Two posts at the nose of a small quadcopter hold its lower and upper decks apart. Each post:

- sets a clear height of 24.5 mm between the decks;
- takes an M2 screw at each end, 6 mm long under the head, through a deck 1.5 mm thick;
- stands beside an upright camera plate whose nearest corner is 2.5 mm from the post's axis;
- must let the decks nip that plate, whose shoulders are 24.54 mm apart, give or take 0.02;
- may see 20 N along its axis if a hard landing throws the whole battery load on one post;
- lives outdoors and is unscrewed for repairs.

With two per aircraft, 2,000 are needed a year. Every gram counts.

Length is the size that matters. The post is 24.5 mm long, held within 0.02 mm, so at the limits the camera plate stands between 0 and 0.08 mm proud and is never left short. Turning faces both ends square and holds that length.

The diameter is 4 mm. It leaves 0.5 mm to the camera plate and a wall of 1 mm round the M2 thread. Even at the threaded section, about 9.4 mm², 20 N gives only 2 MPa, so 6061-T6 is strong enough; it is light and takes anodising.

A screw enters 4.5 mm. The threads are 6 mm deep, so it clamps the deck before it runs out of thread. The tapping holes go down 7.6 mm to give the tap room, and the middle stays solid. A 0.3 mm chamfer breaks both outer edges.

CAD program (OpenSCAD, mm):

```openscad
// Long standoff.

$fn = 96;

ARM_T = 3;
BOTTOM_T = 1.5;
SHORT_POST = 20;
LONG_POST = SHORT_POST + BOTTOM_T + ARM_T;
M2 = 2;
M2_CORE = 1.6;
POST_D = 4;
POST_THREAD = 6;
POST_DRILL = 7.6;
POST_CHAMFER = 0.3;
length = LONG_POST;
eps = 0.01;

module chamfered_post() {
    r = POST_D / 2;
    c = POST_CHAMFER;
    rotate_extrude()
        polygon([
            [0, 0], [r - c, 0], [r, c],
            [r, length - c], [r - c, length], [0, length]
        ]);
}

// Threaded bore with the deeper core drill, going up from z = 0
module screw_hole() {
    translate([0, 0, -eps]) {
        cylinder(d = M2, h = POST_THREAD + eps);
        cylinder(d = M2_CORE, h = POST_DRILL + eps);
    }
}

difference() {
    chamfered_post();
    screw_hole();
    translate([0, 0, length]) mirror([0, 0, 1]) screw_hole();
}
```
